Two battery leads end in this sealed plug body (30,000 a year), which hangs on a vehicle frame in mud and spray. Each lead brings a 2.3 x 0.6 mm blade on the wire's axis, 7 mm from the other; its 5.2 mm wide body has an eye 2.8 x 3 mm ending 1.5 mm behind the shoulders, which stand 27 mm from the rear end, and must hold 50 N. Each wire's seal is 6.7 mm over its ribs.

The mate's skirt, 14.2 mm inside and 15.4 mm outside, reaches 2 mm behind the shoulders and squeezes a ring seal 4 mm long with an 11.5 mm bore. Its 2.8 mm wide key reaches 9 mm from the axis; its 4 mm wide latch drops behind an edge 2.2 mm ahead of the shoulders. The frame blade is 10 x 1.2 mm, with a hole 3.5 x 4 mm starting 13.5 mm from its tip.

Everything here snaps or seals, so I mould it in PA6 with smooth round bores.

Each wire seal sits in a 6.2 mm bore. A funnel leads the tab into a slot, where it pushes a pawl aside by about 0.7 mm. The pawl is 2.6 mm wide, free over 7.5 mm, and its tooth drops into the eye.

A 12.2 mm core stretches the ring seal, and a 0.25 mm bead keeps it on. The shroud round it has a 16 mm bore at the mouth, narrowing to 15.6 mm, which clears the skirt. A hood on the shroud guides the latch between two rails, up a 1 mm ramp and over its end. The key runs in a blind groove beneath, so the shroud stays unbroken.

The frame blade enters a pocket about 11.3 x 1.7 mm at its mouth, which narrows with the draft to 11.0 x 1.41 mm at its end. That leaves the 1.2 mm blade 0.2 mm; a pocket 0.2 mm shallower would leave it only 0.01 mm, and a painted or slightly thick one would wedge before the barb catches. A sprung tongue 17 mm long lifts a 1.3 mm barb into the blade's hole, over 0.7 mm deep even with the blade against the roof, and the roof stops short so a small screwdriver can press the barb back through that hole; the blade covers the tongue, so a finger can't free it. Two side cores form the narrow collar behind the shroud.

CAD program (FreeCAD, mm):

```python
"""Battery plug. z counts from its wire end to its mouth, and x points to the frame blade's pocket.

The tabs' rear ends stand at z = 5.8, and their shoulders at z = 32.8.
"""

import math
import FreeCAD as App
import Part
from FreeCAD import Vector

TAB_T, TAB_BODY, TAB_SHOULDER, TAB_SEAT, TAB_FACE = 0.6, 5.2, 27, 5.8, 35.5  # 090 series tab 2.3 x 0.6
EYE_BACK = 1.5
PLUG_DRAFT, ROUND_DRAFT, PLUG_WALL, PLUG_R = 0.5, 0.6, 1.3, 0.6
SHUT_DRAFT = 3  # of edges along which the mould's halves shut on each other
PLAY = 0.1
LANCE_L = 7.5
LANCE_PLAY = 0.3
BATTERY_L, BARREL_PITCH, BARREL_D, SEAL_BORE, BORE_L = 47.5, 7, 7.6, 6.2, 17
MOUTH_FLARE, FUNNEL_L = 0.2, 2.2
PAWL_W, PAWL_T, PAWL_SLIT, PAWL_ROOM, TOOTH_L = 2.6, 1.4, 0.6, 1, 2.4
PAWL_Y, PAWL_Z = TAB_T / 2 + PLAY, TAB_SEAT + TAB_SHOULDER - EYE_BACK - LANCE_PLAY
SHROUD_D, SHROUD_BORE, COLLAR_D, CONE_Z, COLLAR_Z, SHROUD_Z = 18.2, 16, 16.4, 19.5, 25.5, 30.5
CORE_D, CORE_SLOT, CORE_SLOT_PITCH, RING_Z, BEAD = 12.2, (4, 2, 11), 8, SHROUD_Z, 0.25
HOOD_W, HOOD_Y, HOOD_Z, HOOD_WALL, CATCH_L, CATCH_H, CATCH_LAND = 6.2, 11.2, 35, 1, 4.5, 1, 1
CLIP_X, CLIP_W, CLIP_Z, ROOF_Z, CLIP_END, CHEEK_SLOPE, TONGUE_W, SLIT_W = 12.2, 14, 3.5, 6.5, 24.5, 2, 7, 1
TONGUE_X, TONGUE_T, TONGUE_L, CLIP_SLOT, CLIP_CORING, END_WALL = 9.4, 1.5, 17, 1.8, 3.6, 2  # for a frame blade 10 x 1.2, with 0.2 to spare at the pocket's end
BARB_W, BARB_H, BARB_Z, BARB_L = 3, 1.3, 8, 3  # catches in the blade's hole
RING_L = 4
ORIGIN, X, Y, Z = Vector(0, 0, 0), Vector(1, 0, 0), Vector(0, 1, 0), Vector(0, 0, 1)
BARRELS = [App.Placement(ORIGIN, App.Rotation(Z, angle)) * App.Placement(Vector(0, -BARREL_PITCH / 2, 0), App.Rotation())
           for angle in (0, 180)]


def lean(depth, angle):
    return depth * math.tan(math.radians(angle))


def face_xz(*points):
    points = [Vector(x, 0, z) for x, z in points]
    return Part.Face(Part.makePolygon(points + points[:1]))


def face_yz(*points):
    points = [Vector(0, y, z) for y, z in points]
    return Part.Face(Part.makePolygon(points + points[:1]))


def extrude_both(face, way):
    """Extrudes a face to both sides, by the vector way each."""
    return face.translated(way * -1).extrude(way * 2)


def at_barrels(shape):
    return [shape.transformed(barrel.toMatrix()) for barrel in BARRELS]


def make_frustum(*sections):
    """A block with flat sides between two sections, each given as (z, x_min, x_max, y_min, y_max)."""
    (z, x_min, x_max, y_min, y_max), (z2, x2_min, x2_max, y2_min, y2_max) = sorted(sections)
    # A wedge narrows along y, so it is made lying down and then set upright
    wedge = Part.makeWedge(x_min, z, -y_max, -y2_max, x2_min, x_max, z2, -y_min, -y2_min, x2_max)
    return wedge.rotated(ORIGIN, X, 90)


def make_block(x_min, x_max, y_min, y_max, root_z, tip_z):
    """A drafted block, sized at its root."""
    inset = lean(abs(tip_z - root_z), PLUG_DRAFT)
    return make_frustum((root_z, x_min, x_max, y_min, y_max),
                        (tip_z, x_min + inset, x_max - inset, y_min + inset, y_max - inset))


def make_round_block(centres, r, root_z, tip_z):
    """A drafted block, sized at its root, with corners rounded about the given centres (counterclockwise)."""
    centres = [Vector(x, y, 0) for x, y in centres]
    wires = []
    for z, radius in ((root_z, r), (tip_z, r - lean(abs(tip_z - root_z), PLUG_DRAFT))):
        edges = []
        for i, centre in enumerate(centres):
            following = centres[(i + 1) % len(centres)]
            way_in = (centre - centres[i - 1]).normalize()
            way_out = (following - centre).normalize()
            side = way_out.cross(Z) * radius + Z * z
            start = centre + way_in.cross(Z) * radius + Z * z
            middle = centre + (way_in - way_out).normalize() * radius + Z * z
            edges.append(Part.Arc(start, middle, centre + side).toShape())
            edges.append(Part.makeLine(centre + side, following + side))
        wires.append(Part.Wire(edges))
    return Part.makeLoft(wires, True, True)


def make_pin(wide, low, high, tip_z, root_z, sides=PLUG_DRAFT, under=PLUG_DRAFT):
    """A drafted core pin, sized at its tip: so wide in x, and from low to high in y. Its sides and underside may lean further."""
    depth = abs(tip_z - root_z)
    sections = []
    for z, run in ((tip_z, 0), (root_z, depth)):
        half = wide / 2 + lean(run, sides)
        sections.append((z, -half, half, low - lean(run, under), high + lean(run, PLUG_DRAFT)))
    return make_frustum(*sections)


def make_battery_mouth():
    """The room that the vehicle's sealed two-way 090 series housing enters, round the core, whose bead keeps the ring seal on."""
    face, back = TAB_FACE, PAWL_Y + PAWL_T
    bore, core, keyway_y = SHROUD_BORE / 2, CORE_D / 2, HOOD_Y - CATCH_H - HOOD_WALL
    slope, ring_end = lean(face - RING_Z, PLUG_DRAFT), RING_Z + RING_L
    # One pin forms the pawl's catching face, its tapered back, and the room that it bends into
    window = [make_pin(PAWL_W + 2 * PLAY, -PAWL_Y, back, PAWL_Z, face, sides=SHUT_DRAFT, under=SHUT_DRAFT),
              make_pin(PAWL_W + 2 * (PAWL_SLIT + PLAY), back, back + PAWL_ROOM, PAWL_Z - LANCE_L, face, under=SHUT_DRAFT)]
    # A blade through the pocket's end wall forms the barb's catching face
    blade = make_pin(BARB_W, TONGUE_X, TONGUE_X + CLIP_SLOT, BARB_Z, SHROUD_Z, sides=SHUT_DRAFT)
    profile = face_xz((0, face), (core - BEAD, face), (core - slope + BEAD, ring_end + 2 * BEAD), (core - slope + BEAD, ring_end + BEAD),
                      (core - slope, ring_end), (core, RING_Z + 2 * BEAD), (core + BEAD, RING_Z),
                      (bore - lean(BATTERY_L - RING_Z, ROUND_DRAFT), RING_Z), (bore, BATTERY_L), (0, BATTERY_L))
    mouth = profile.revolve(ORIGIN, Z, 360)
    slot_l, slot_w, slot_depth = CORE_SLOT
    slot_y = (slot_l - slot_w) / 2
    slots = [make_round_block([(x, -slot_y), (x, slot_y)], slot_w / 2, face, face - slot_depth)
             for x in (-CORE_SLOT_PITCH / 2, CORE_SLOT_PITCH / 2)]
    # The mate's key runs in a blind groove under the hood, so that it fits one way only
    keyway = make_block(-HOOD_W / 4, HOOD_W / 4, core, keyway_y, BATTERY_L, HOOD_Z + HOOD_WALL)
    windows = [placed for pin in window for placed in at_barrels(pin)]
    return mouth.multiFuse(slots + [keyway] + windows + [blade.rotated(ORIGIN, Z, -90)]).removeSplitter()


def make_battery_cavity():
    """Seal bore, funnel, and the slot that guides the tab's body; two slits free the pawl, whose tooth drops into the tab's eye."""
    bore = SEAL_BORE / 2
    slot = make_pin(TAB_BODY + 2 * PLAY, -PAWL_Y, PAWL_Y, TAB_SEAT + TAB_SHOULDER, BORE_L)
    channel, slit = [make_pin(wide, -PAWL_Y - PAWL_SLIT, PAWL_Y + PAWL_T + 2 * PLAY, PAWL_Z + PAWL_SLIT, BORE_L)
                     for wide in (PAWL_W + 2 * PAWL_SLIT, PAWL_SLIT)]
    pawl = face_yz((bore, BORE_L), (bore, PAWL_Z), (-PAWL_Y, PAWL_Z), (-PAWL_Y, PAWL_Z - PLUG_R), (PAWL_Y, PAWL_Z - TOOTH_L),
                   (PAWL_Y + lean(PAWL_Z - BORE_L, PLUG_DRAFT), BORE_L))
    cavity = slot.fuse(channel).removeSplitter().cut(extrude_both(pawl, X * (PAWL_W / 2)))
    slit_x = (PAWL_W + PAWL_SLIT) / 2
    cavity = cavity.multiFuse([slit.translated(X * -slit_x), slit.translated(X * slit_x)]).removeSplitter()
    funnel = face_yz((0, 0), (bore + MOUTH_FLARE, 0), (bore, 2 * MOUTH_FLARE), (bore - lean(BORE_L, PLUG_DRAFT), BORE_L),
                     (PAWL_Y, BORE_L + FUNNEL_L), (0, BORE_L + FUNNEL_L))
    return cavity.fuse(funnel.revolve(ORIGIN, Z, 360)).removeSplitter()


def make_battery_rear():
    """What opens to the battery plug's rear: the tabs' cavities, and the pocket for a frame blade with a sprung tongue in its floor."""
    cavities = at_barrels(make_battery_cavity())
    pocket_y = CLIP_W / 2 - PLUG_WALL
    pockets = [make_block(floor_x, floor_x + depth, -pocket_y, pocket_y, 0, CLIP_END - END_WALL)
               for floor_x, depth in ((TONGUE_X, CLIP_SLOT), (TONGUE_X - TONGUE_T - CLIP_CORING, CLIP_CORING))]
    slit_x, slit_end = TONGUE_X - TONGUE_T / 2, CLIP_Z + TONGUE_L
    half = SLIT_W / 2 + lean(slit_end, PLUG_DRAFT)
    slits = [make_block(slit_x - TONGUE_T, slit_x + TONGUE_T, y - half, y + half, 0, slit_end)
             for y in (-(TONGUE_W + SLIT_W) / 2, (TONGUE_W + SLIT_W) / 2)]
    rear = cavities[0].multiFuse(cavities[1:] + pockets + slits).removeSplitter()
    barb = face_xz((TONGUE_X, BARB_Z - BARB_L), (TONGUE_X + BARB_H, BARB_Z - PLUG_R), (TONGUE_X + BARB_H, BARB_Z), (TONGUE_X, BARB_Z))
    return rear.cut(extrude_both(barb, Y * (BARB_W / 2)))


mouth, rear = make_battery_mouth(), make_battery_rear()
collar, shroud, track_y = COLLAR_D / 2, SHROUD_D / 2, HOOD_Y - CATCH_H

# The pocket's roof stops short between sloping cheeks, so that a small screwdriver can press the barb through the blade's hole
clip_y = CLIP_W / 2 - PLUG_R
plug = make_round_block([(PLUG_R, -clip_y), (CLIP_X - PLUG_R, -clip_y), (CLIP_X - PLUG_R, clip_y), (PLUG_R, clip_y)],
                        PLUG_R, CLIP_END, CLIP_Z)
opening_w = CLIP_W - 2 * PLUG_WALL
plug = plug.cut(Part.makeBox(CLIP_X, opening_w, ROOF_Z, Vector(TONGUE_X + CLIP_SLOT / 2, -opening_w / 2, 0)))
cheeks = face_xz((CLIP_X - CHEEK_SLOPE, CLIP_Z), (CLIP_X, CLIP_Z), (CLIP_X, ROOF_Z))
plug = plug.cut(extrude_both(cheeks, Y * CLIP_W))
barrel = Part.makeCone(BARREL_D / 2, BARREL_D / 2 + lean(COLLAR_Z, ROUND_DRAFT), COLLAR_Z)
profile = face_yz((0, CONE_Z), (collar, COLLAR_Z), (collar, SHROUD_Z - PLUG_WALL), (shroud, SHROUD_Z),
                  (shroud - lean(BATTERY_L - SHROUD_Z, ROUND_DRAFT), BATTERY_L), (0, BATTERY_L))
plug = plug.multiFuse(at_barrels(barrel) + [profile.revolve(ORIGIN, Z, 360)]).removeSplitter()

# The mate's latch runs between the hood's rails, up the ramp, and drops behind the hood's end
hood_x = HOOD_W / 2 - PLUG_R
hood = make_round_block([(-hood_x, PLUG_R), (hood_x, PLUG_R), (hood_x, HOOD_Y - PLUG_R), (-hood_x, HOOD_Y - PLUG_R)],
                        PLUG_R, HOOD_Z, BATTERY_L)
plug = plug.fuse(hood).removeSplitter()
track = face_yz((HOOD_Y, HOOD_Z + CATCH_LAND), (HOOD_Y, BATTERY_L), (track_y - lean(BATTERY_L - HOOD_Z, PLUG_DRAFT), BATTERY_L),
                (track_y, HOOD_Z + CATCH_L))
plug = plug.cut(extrude_both(track, X * (HOOD_W / 2 - HOOD_WALL)))

result = plug.cut(mouth).cut(rear).removeSplitter()
Part.show(result)
```
